Design the shaft that carries a welding robot's lower arm on one side and brings it the torque of its gear wheel. All distances are from the arm's middle plane, outward.

- Arm: a recess 90 mm across from 55 down to 52, with six M10 threads on a 50 mm circle in its floor. A diamond-coated shim, 0.2 thick with a friction of 0.6, lies there.
- Lip seal for 90 mm: 58 to 70.
- Taper bearings: 90 x 125 x 23 from 71 to 94, and 80 x 110 x 20 from 165 to 185.
- Gear wheel: bore 90, seated at 108, twelve M8 screws on a 112 mm circle.
- Sealing cap: 68 x 8, pressed into the shaft's outer end from 175 to 183 once the arm's screws are tight.

The arm already stands in place when the shaft comes in from outside, so its screws must be reached from the outer end. The brake can put 875 N m through the joint. The gear room holds oil. One per robot, 1,000 a year.

Access decides the shape. The arm's screws can only be driven from the outer end, so the shaft is a cup: a 68 mm bore runs in to a floor 24 mm thick, and six M10 pass through that floor into the arm. At 30 kN each on the coated shim they hold 6 x 30 x 0.6 x 25 = 2,700 N m, three times the brake's torque, without keys or dowels. The cap then closes the bore, or oil would run in past the outer bearing and out along the screws.

The bearings set the outside. The wall is 11 mm under the 90 mm seat, where a brake stop gives only about 9 N/mm² in shear. A flange of 130 mm, 12 thick, takes the wheel's twelve M8 threads, and a 102 mm step below it backs the inner bearing.

I turn it from a forged and tempered 42CrMo4 blank, which saves cutting the flange out of solid bar. The seats are ground, and the seal runs on the same ground 90 mm surface as the inner bearing.

The model, in CadQuery:

```python
"""Shoulder shaft."""

import cadquery as cq

PRESS = 0.03
PLAY = 0.04
FRICTION_SHIM = 0.2
CLEAR = {3: 3.4, 4: 4.5, 5: 5.5, 6: 6.6, 8: 9, 10: 11, 16: 18}

INNER_TAPER = (90, 125, 23)
OUTER_TAPER = (80, 110, 20)
OUTER_SEAT = 185
WHEEL_WEB = 108
WHEEL_SCREWS = (56, 12)  # radius, count
SHAFT_SCREWS = (25, 6)
HUB_HALF = 55
REGISTER = 3
SHAFT_FLOOR = 24
SHAFT_CAP = (68, 8)


def main_shaft(floor):
    """Six M10 at 30 kN on a friction shim (0.6) hold 2,700 N m; the brake gives 875."""
    start = floor + FRICTION_SHIM
    end = OUTER_SEAT - 1
    shoulder = OUTER_SEAT - OUTER_TAPER[2]
    edge = 1

    register = (90 - 2 * PLAY) / 2
    inner_seat = (INNER_TAPER[0] + PRESS) / 2
    middle = (90 - 0.02) / 2
    outer_seat = (OUTER_TAPER[0] + PRESS) / 2
    bore = SHAFT_CAP[0] / 2

    # (radius, height) up the outside, then down the bore
    points = [
        (0, start),
        (register - edge, start),
        (register, start + edge),
        (register, floor + REGISTER),
        (inner_seat, floor + REGISTER),
        (inner_seat, 94),
        (51 - edge, 94),
        (51, 94 + edge),
        (51, 96),
        (65 - edge, 96),
        (65, 96 + edge),
        (65, WHEEL_WEB - edge),
        (65 - edge, WHEEL_WEB),
        (middle, WHEEL_WEB),
        (middle, shoulder - edge),
        (middle - edge, shoulder),
        (outer_seat, shoulder),
        (outer_seat, end - edge),
        (outer_seat - edge, end),
        (bore + edge, end),
        (bore, end - edge),
        (bore, start + SHAFT_FLOOR),
        (0, start + SHAFT_FLOOR),
    ]
    body = cq.Workplane("XZ").polyline(points).close().revolve(360, (0, 0, 0), (0, 1, 0))

    wheel_threads = (
        cq.Workplane("XY", origin=(0, 0, WHEEL_WEB))
        .polarArray(WHEEL_SCREWS[0], 0, 360, WHEEL_SCREWS[1])
        .circle(8 / 2)
        .extrude(-(12 + 1))
    )
    screw_holes = (
        cq.Workplane("XY", origin=(0, 0, start))
        .polarArray(SHAFT_SCREWS[0], 0, 360, SHAFT_SCREWS[1])
        .circle(CLEAR[10] / 2)
        .extrude(SHAFT_FLOOR + 1)
    )
    return body.cut(wheel_threads).cut(screw_holes)


result = main_shaft(HUB_HALF - REGISTER)
```
